- Three batteries stand side by side on a robot's sheet-metal tray and are pushed in by hand from the rear. This part keeps each in its lane, beside and between them.
- Batteries: 65 wide, 151 long, 94 high, 2.5 kg, ABS cases, at a pitch of 72 mm.
- Along the lane, from the tray's closed end: a battery lies from 2.5 to 153.5 mm; the closed door is at 159 mm.
- Tray: 1.6 mm thick. Its underside can be reached only up to 109 mm from the closed end.
- Pull tabs are stuck to the cases' sides from 48 mm up, and must pass.
- Side load: about 25 N when the robot is knocked.
- Indoors, dry; 240 a year.

The lanes leave 72 − 65 = 7 mm between cases. A guide 6 mm wide gives each battery 0.5 mm of play a side, enough to slide without letting it wander.

Acetal slides on ABS without grease and doesn't conduct, which is welcome beside batteries. The section is constant, so the part is sawn from 6 x 10 mm flat bar. At 10 mm high it steers the foot of the case and stays far below the pull tabs. At 140 mm long it runs beside nearly the whole battery and ends 10 mm before the door.

Two M3 threads run up through it from below, so no screw head stands in a lane. They sit 10 and 82 mm from the inner end. That puts both within the part of the tray that a screwdriver reaches, and makes the spacing lopsided.

The model, in CadQuery:

```python
"""Battery guide. The origin is the middle of its foot, on the tray's upper face and 79 mm from the tray's closed end; +y points to the door."""

import cadquery as cq

GUIDE = (6, 140, 10)
GUIDE_SCREWS = (-60, 12)

guide = (
    cq.Workplane("XY")
    .box(*GUIDE, centered=(True, True, False))
    .faces(">Z")
    .workplane(origin=(0, 0, GUIDE[2]))
    .pushPoints([(0, y) for y in GUIDE_SCREWS])
    .hole(3)
)

result = guide
```
